- Soft cushion of an eyelash curler: a steel edge presses the lashes into it for about five seconds.
- Datum: floor of the channel that holds it, on the channel's centre line, an arc of 16.3 mm radius.
- Channel: 2.8 mm wide inside and 4 mm outside, 2.2 mm deep, open at the top.
- Steel edge: 0.8 mm thick. It meets the pad 4.7 mm above the floor and, at the middle of the arc, about 0.75 mm outside the centre line. It presses with up to 40 N.
- Two 2.5 mm posts stand at the arc's ends, 31 mm apart, leaning forward over them.
- At least 24 mm of lash line must be covered.
- The user changes it by hand, without glue or tools.
- Mascara, skin oil and water; 500,000 a year, plus refills.

Silicone of about 50 Shore A gives under the edge and stands up to skin oil and washing. The section has two jobs. Below, a solid foot 2.9 mm wide is squeezed into the 2.8 mm channel, and a round bead on each side brings it to 3.2 mm for grip. It should still pull out by hand, which is to be tested.

Above, a half-elliptical crown rises to 4.8 mm, so the steel edge already sinks in 0.1 mm when it first rests there. The crown is set off-centre. It overhangs the channel's outer wall by 0.6 mm, which puts its highest line about 0.6 mm outside the centre line, close under the edge.

The strip covers 125° of the arc, some 28 mm straight across the crown. The crown's ends are cut back at 30° to clear the posts.

It is moulded in liquid silicone. The mould parts at the shoulder between foot and crown, so no flash line lies where the lashes do.

The part in OpenSCAD (millimetres):

```openscad
// Pad. The origin lies on the channel's floor, midway between the ends of its arc and 11.3 mm behind the arc's middle.

$fn = 96;
eps = 0.01;

POST_Y = 15.5;
JAW_BULGE = 11.3;
JAW_W = 4;
JAW_H = 2.8;
JAW_T = 0.6;
JAW_CORNER_R = 0.5;
PAD_H = 4.8;
PAD_LIP = 0.6;
PAD_ARC = 125;
PAD_END_SLOPE = 30;
PAD_GRIP = 0.1;
BEAD_R = 0.6; // a bead on each side of the foot holds it in the channel
BEAD_GRIP = 0.4;
ARC_R = (POST_Y^2 + JAW_BULGE^2) / (2 * JAW_BULGE);
ARC_X = JAW_BULGE - ARC_R;
PAD_FOOT = JAW_H - JAW_T;

foot = JAW_W / 2 - JAW_T + PAD_GRIP / 2;
lip = JAW_W / 2 + PAD_LIP;
bead = JAW_W / 2 - JAW_T + BEAD_GRIP / 2;
bead_z = PAD_FOOT / 2;

module profile() {
    // foot
    hull() {
        for (s = [-1, 1])
            translate([s * (foot - JAW_CORNER_R), JAW_CORNER_R])
                circle(r = JAW_CORNER_R);
        translate([-foot, JAW_CORNER_R])
            square([2 * foot, PAD_FOOT - JAW_CORNER_R]);
    }

    // beads
    for (s = [-1, 1])
        translate([s * (bead - BEAD_R), bead_z])
            circle(r = BEAD_R);

    // crown, with its lip on the outside of the arc
    translate([(lip - foot) / 2, PAD_FOOT])
        intersection() {
            scale([(lip + foot) / 2, PAD_H - PAD_FOOT])
                circle(r = 1);
            translate([-lip, 0])
                square([2 * lip, PAD_H]);
        }
}

module pad() {
    rotate(-PAD_ARC / 2)
        rotate_extrude(angle = PAD_ARC, $fn = 180)
            translate([ARC_R, 0])
                profile();
}

// the crown's ends clear the posts
module slope() {
    rotate(PAD_ARC / 2)
        rotate([90, 0, 90])
            linear_extrude(2 * ARC_R)
                polygon([
                    [eps * tan(PAD_END_SLOPE), PAD_FOOT - eps],
                    [PAD_H, PAD_FOOT - eps],
                    [PAD_H, PAD_FOOT + PAD_H],
                    [-PAD_H * tan(PAD_END_SLOPE), PAD_FOOT + PAD_H]
                ]);
}

translate([ARC_X, 0, 0])
    difference() {
        pad();
        slope();
        mirror([0, 1, 0]) slope();
    }
```
